Design the endless track for one side of a 360 g indoor toy that climbs 30° ramps and turns on the spot; 200,000 a year. It runs round two wheels 41 mm across with axles 67 mm apart, both fixed, so nothing can take up slack. Each wheel has two smooth rims 5.5 mm wide and between them a drum 20 mm wide with 25 gaps, 1.8 mm deep and about 3 mm wide at the top; the driven wheel pulls with up to 3.2 N, and the toy's side lies 18 mm from the track's middle.

With fixed axles the track must be its own tensioner, so it is a stretchy TPE ring. The way round the rims is 263 mm and I mould the inside at 258. That 2 %, on about 50 mm² of section and a modulus near 3 MPa, pulls each run with 3 N. At the full 3.2 N of drive the slack run still keeps about 1.4 N.

Fifty teeth, 1.6 mm high, fit the gaps with 0.2 mm to spare. They are spaced on the line about which the section bends, so that stretched they come to 5.40 mm against the wheel's 5.43. They are 19.5 mm wide with square ends, and the rims stop them from walking off.

The band is 1.7 mm thick. A middle rib 5 mm wide stands highest, so on hard floors the toy turns on a narrow strip. Seventeen arrow-shaped blocks, 33 mm wide overall, bite on rugs. Radial slides form the tread, and the soft ring is stripped off its toothed core.

The model, in CadQuery:

```python
"""Track. Its teeth are evenly spaced on the line that it bends about. Stretched on, their pitch there is 5.40 and the wheels' 5.43."""

import math
import cadquery as cq

AXLE_Y = 33.5
AXLE_Z = 23
WHEEL_R = 20.5
WHEEL_HALF = 15.5
RIM_WIDTH = 5.5
TOOTH_DEPTH = 1.8
TRACK_SINK, TRACK_TEETH = 0.8, 50
BAND, BAND_HALF, LUG_HALF, RIB_HALF = 0.9, 12.4, 16.6, 2.5  # drawn as moulded, 0.8 inside the rims' path all round; the band's and the blocks' heights are over that path, and about 0.8 more once stretched on
BLOCKS, BLOCK_HEIGHT, BLOCK_PHASE = 17, 1.8, 0.13
TREAD_BLOCK = [(LUG_HALF - 3.6, -6.6), (LUG_HALF, -5.8), (LUG_HALF, -1.2), (BAND_HALF - 0.4, 0.6), (BAND_HALF - 0.6, -2.2), (7.2, -2.2), (4, 6.4)]
BLOCK_ROUND = 1.5


def polar(r, angle, about=(0, 0)):
    return about[0] + r * math.cos(math.radians(angle)), about[1] + r * math.sin(math.radians(angle))


def both(points):
    """A half outline, and its mirror image after it."""
    return list(points) + [(-x, y) for x, y in reversed(points)]


def on_track(share, r):
    """The place that touches the rims' path at a share of a lap from its foremost point, measured along the line that runs at radius r:
    x across the track, y the way its arrows point, z outward."""
    quarter, straight = math.pi * r / 2, 2 * AXLE_Y
    lap = 4 * quarter + 2 * straight
    half, s = divmod((share * lap + quarter) % lap, lap / 2)
    angle = 90 + 180 * half + math.degrees(min(s, 2 * quarter) / r)
    centre = (-1) ** int(half) * (max(s - 2 * quarter, 0) - straight / 2)
    origin, outward = polar(WHEEL_R, angle, (centre, 0)), polar(1, angle)
    return cq.Location(cq.Plane(origin=(*origin, 0), xDir=(0, 0, -1), normal=(*outward, 0)))


def loop(low, high, half):
    """A layer of the track, between two heights over the rims' path."""
    def slot(r):
        return cq.Workplane("XY", origin=(0, 0, -half)).slot2D(2 * AXLE_Y + 2 * r, 2 * r).extrude(2 * half)

    return slot(WHEEL_R + high).cut(slot(WHEEL_R + low))


band, rib = 2 * BAND_HALF * (BAND + TRACK_SINK), 2 * RIB_HALF * (AXLE_Z - WHEEL_R - BAND)
neutral = WHEEL_R + (band * (BAND - TRACK_SINK) + rib * (AXLE_Z - WHEEL_R + BAND)) / (2 * (band + rib))
tread, reach = loop(0, BLOCK_HEIGHT, LUG_HALF + 1), WHEEL_HALF - RIM_WIDTH - 0.25
root, tip = 0.3 - TRACK_SINK, 0.2 - TOOTH_DEPTH - TRACK_SINK

outline = both(TREAD_BLOCK)
profile = cq.Sketch().polygon(outline + outline[:1]).vertices(">X or <X").fillet(BLOCK_ROUND).reset()
block = cq.Workplane("XY", origin=(0, 0, -3)).placeSketch(profile).extrude(6).val()
tooth = (
    cq.Workplane("YZ", origin=(-reach, 0, 0))
    .polyline([(-1.25, root), (1.25, root), (0.7, tip), (-0.7, tip)])
    .close()
    .extrude(2 * reach)
    .val()
)

# band and middle rib, tread blocks, and the cross teeth inside, whose square ends run between the rims
blocks = [tread.val().intersect(block.moved(on_track((k + BLOCK_PHASE) / BLOCKS, neutral))) for k in range(BLOCKS)]
teeth = [tooth.moved(on_track((k + 0.25) / TRACK_TEETH, neutral)) for k in range(TRACK_TEETH)]
result = (
    loop(-TRACK_SINK, BAND, BAND_HALF)
    .union(loop(0, AXLE_Z - WHEEL_R, RIB_HALF))
    .union(cq.Workplane("XY").newObject(blocks))
    .union(cq.Workplane("XY").newObject(teeth))
)
```
